Each of our 18 dispensing valves moves up and down on its own small slide. You're designing the piece that carries the valve: 1,800 a year.

Heights run from the underside of the valve body, distances back from the valve's axis. The body is 15.94 mm in diameter and can be gripped between 16 and 28 mm up. The barrel above it is 21 mm wide and starts at 34 mm. A tube fitting sticks out 20.5 mm to the rear at 11 mm up: a hexagon, 9.3 mm across its corners, as far as 12.5 mm back, then 8 mm round. The valve must lift out upward with that fitting on, released quickly from the front.

Behind, a miniature guide block has its face 30 mm back, with four M3 threads at ±7.5 mm across and ±5 mm about height 53. An air cylinder's M4 rod comes down 19 mm back, ending at height 72, and pushes with up to 40 N. Neighbouring valves stand at 24.5 mm pitch. Keep it light.

The pitch allows a width of 22 mm, which leaves 2.5 mm between neighbours. Everything else fits one side profile, a C with a ring below and a lug above. It is milled from 6061 block and then drilled across in a jig. An extruded profile would also suit, but 1,800 pieces use only about 40 m a year.

The ring is 12 mm tall, bored 16 mm, with 3 mm walls beside the valve. An M5 set screw from the front, through 6 mm of metal, locks the body. To the rear the bore opens into a slot 10 mm wide that reaches 22 mm back, so the tube fitting rises through it with the valve.

A 5.5 mm web lies on the guide block and takes its four M3 screws. The lug is 6 mm thick and tapped M4 for the rod. At 40 N and 5.5 mm from the web it sees 6 × 220/(22 × 6²) = 1.7 MPa, so the thread sets its thickness.

CAD program (CadQuery, mm):

```python
"""Slider. Rides on the miniature block; one set screw holds the valve in its slotted ring, and the cylinder rod screws into its lug."""

import cadquery as cq

CLEAR = {3: 3.4, 4: 4.5, 5: 5.5, 6: 6.6, 8: 9, 10: 11}  # ISO 273 clearance holes
STATION_W = 22
CYLINDER_Y = 19
MINI_BLOCK_Z = 53
MINI_BLOCK_HOLES = (7.5, 5)
SLIDER_Y, SLIDER_T, RING_Y, RING_Z, LUG_Z = 30, 5.5, -14, (16, 28), (72, 78)
RING_SLOT = (10, 22, 3.5)  # wide, long, corner: the paste fitting rises through it
BODY_D = 16

face, (width, length, corner) = SLIDER_Y - SLIDER_T, RING_SLOT
ring_h = RING_Z[1] - RING_Z[0]
lug_y = CYLINDER_Y - 6

slider = (
    cq.Workplane("YZ")
    .polyline([
        (RING_Y, RING_Z[0]), (SLIDER_Y, RING_Z[0]), (SLIDER_Y, LUG_Z[1]), (lug_y, LUG_Z[1]),
        (lug_y, LUG_Z[0]), (face, LUG_Z[0]), (face, RING_Z[1]), (RING_Y, RING_Z[1]),
    ])
    .close()
    .extrude(STATION_W / 2, both=True)
)
slider = slider.edges("|X").filter(lambda e: abs(e.Center().y - face) < 0.01).fillet(3.2)
slider = slider.edges("|X").filter(lambda e: e.Center().y < lug_y + 0.01).fillet(1)

bore = cq.Workplane("XY", origin=(0, 0, RING_Z[0])).circle(BODY_D / 2).extrude(ring_h)
slot = (
    cq.Workplane("XY", origin=(0, length / 2, RING_Z[0]))
    .rect(width, length)
    .extrude(ring_h + 1)
    .edges("|Z")
    .fillet(corner)
)
set_screw = cq.Workplane("XZ", origin=(0, RING_Y, sum(RING_Z) / 2)).circle(5 / 2).extrude(RING_Y)
rod = cq.Workplane("XY", origin=(0, CYLINDER_Y, LUG_Z[0])).circle(4 / 2).extrude(LUG_Z[1] - LUG_Z[0])
block_screws = (
    cq.Workplane("XZ", origin=(0, SLIDER_Y, MINI_BLOCK_Z))
    .rarray(2 * MINI_BLOCK_HOLES[0], 2 * MINI_BLOCK_HOLES[1], 2, 2)
    .circle(CLEAR[3] / 2)
    .extrude(SLIDER_T)
)

result = slider.cut(bore).cut(slot).cut(set_screw).cut(rod).cut(block_screws)
```
